When a multicopter's arm is folded for transport, something must hold it to its own root tube and let go by hand, at 70 to 90 N where it grips. Taking the hinge plane on the root tube's axis as datum, with x outward and y toward the folded side, both tubes are 30 mm in diameter; the root tube has 3.2 mm rivets through its top and bottom at x = -42, and the folded arm's axis passes (-35, 94), turned 120 degrees from its open direction, arriving from the outer side. Along the folded arm there is room only between a 43 mm sleeve that ends 76 mm from the hinge and a spray boom that swings past at 103 mm; the holder is used several times a day, outdoors and in spray residue, and 800 are needed a year.

A catch that is sprung open several times a day wants a tough, slippery plastic, and 800 a year carry a mould. So it is one piece of injection-moulded acetal.

The jaws have a 30 mm bore, 4 mm walls and a width of 22 mm, which leaves 2 mm to the sleeve and 3 mm to the boom. Their mouth spans 98 degrees and faces the arriving arm; less their rounded edges, they hold the tube round about 250 degrees. The mouth's edges are rounded by 2 mm, so the tube spreads them without scraping.

A flat stalk, 3.5 mm thick, lies in the plane of folding, where it is stiff against the push of the arm. Its other end is a saddle that slides onto the root tube from the side and is held by the two existing rivets, through 3.3 mm holes.

The ends are drafted by 0.6 degrees. The release force is an estimate and needs a test.

The part in CadQuery (millimetres):

```python
"""Fold clip.

The origin is the brief's point (-35, 94) on the folded arm's axis; x runs along that arm, away from the hinge, and the root tube lies toward +y.
"""

import math
import cadquery as cq

SLIP = 0.15  # clearance of a seat over its drawn tube
DRAFT = 0.6  # degrees, on moulded faces


def sin(angle):
    return math.sin(math.radians(angle))


def cos(angle):
    return math.cos(math.radians(angle))


def tan(angle):
    return math.tan(math.radians(angle))


def polar(radius, angle):
    return radius * cos(angle), radius * sin(angle)


ARM_D = 30
FOLD = 120
FOLD_PIN_Y = 11
ROOT_HEAD = 30
CLIP_AT = 89
CLIP_W = 22
CLIP_WALL = 4
CLIP_MOUTH = 49
CLIP_SADDLE_D = 36
CLIP_SADDLE_W = 22
CLIP_CHEEK = 9
CLIP_STALK_T = 3.5
RIVET_FROM_END, RIVET_HOLE = 12, 3.3


def at(frame, x=0, y=0, z=0):
    return (frame * cq.Location((x, y, z))).toTuple()[0]


CLIP = (
    cq.Location((0, FOLD_PIN_Y, 0))
    * cq.Location((0, 0, 0), (0, 0, 1), FOLD)
    * cq.Location((CLIP_AT, -FOLD_PIN_Y, 0))
)  # from the hinge: on the folded arm's axis
ROOT_RIVET_X = -ROOT_HEAD - RIVET_FROM_END
CLIP_SADDLE = CLIP.inverse * cq.Location((ROOT_RIVET_X, 0, 0))
CLIP_R = ARM_D / 2 + CLIP_WALL
CLIP_STALK = [
    at(CLIP_SADDLE, CLIP_SADDLE_W / 2 - 0.5, ARM_D / 3)[:2],
    (0.5 - CLIP_W / 2, CLIP_R + 4),
    (0.5 - CLIP_W / 2, CLIP_R - 2),
    (CLIP_W / 2, CLIP_R - 2),
    (CLIP_W / 2, CLIP_R + 4),
    (0, CLIP_R + 8),
    at(CLIP_SADDLE, 0.5 - CLIP_SADDLE_W / 2, ARM_D / 3)[:2],
]


def drafted_across(section, width):
    """A section of the YZ plane, drawn out along x; its ends are drafted from z = 0."""
    half, top = width / 2, width / 2 - ARM_D * tan(DRAFT)
    ends = (
        cq.Workplane("XZ")
        .polyline([(half, 0), (top, ARM_D), (-top, ARM_D), (-half, 0), (-top, -ARM_D), (top, -ARM_D)])
        .close()
        .extrude(ARM_D, both=True)
    )
    return section.extrude(width, both=True).intersect(ends)


def between_jaws(length):
    r, tip = ARM_D / 2, 2  # the jaws' tips are rounded
    side = 180 - CLIP_MOUTH
    seat_end = side - math.degrees(math.asin(tip / (r + tip)))
    tip_end = math.sqrt((r + tip) ** 2 - tip**2)
    return (
        cq.Workplane("YZ", origin=(-CLIP_W / 2, 0, 0))
        .moveTo(*polar(ARM_D, -side))
        .lineTo(*polar(tip_end, -side))
        .tangentArcPoint(polar(r, -seat_end), relative=False)
        .threePointArc((r, 0), polar(r, seat_end))
        .tangentArcPoint(polar(tip_end, side), relative=False)
        .lineTo(*polar(ARM_D, side))
        .close()
        .extrude(length, taper=-DRAFT)
    )


def in_saddle(length):
    r = (ARM_D + SLIP) / 2
    room = (
        cq.Workplane("YZ")
        .moveTo(0, -r)
        .threePointArc((r, 0), (0, r))
        .lineTo(-length, r + length * tan(1))
        .lineTo(-length, -r - length * tan(1))
        .close()
        .extrude(length, both=True)
    )
    return room.val().moved(CLIP_SADDLE)


jaws = cq.Workplane("YZ").circle(CLIP_R)
saddle = (
    cq.Workplane("YZ")
    .moveTo(0, -CLIP_SADDLE_D / 2)
    .threePointArc((CLIP_SADDLE_D / 2, 0), (0, CLIP_SADDLE_D / 2))
    .lineTo(-CLIP_CHEEK, CLIP_SADDLE_D / 2)
    .lineTo(-CLIP_CHEEK, -CLIP_SADDLE_D / 2)
    .close()
)
stalk = cq.Workplane("XY").polyline(CLIP_STALK).close().extrude(CLIP_STALK_T / 2, both=True)
rivet = (
    cq.Workplane("XY", origin=at(CLIP_SADDLE, z=-CLIP_SADDLE_D / 2))
    .circle(RIVET_HOLE / 2)
    .extrude(CLIP_SADDLE_D)
)

result = (
    drafted_across(jaws, CLIP_W)
    .union(drafted_across(saddle, CLIP_SADDLE_W).val().moved(CLIP_SADDLE))
    .union(stalk)
    .cut(between_jaws(CLIP_W + 1))  # runs out past the jaws' wide end
    .cut(in_saddle(CLIP_SADDLE_W))
    .cut(rivet)
)
```
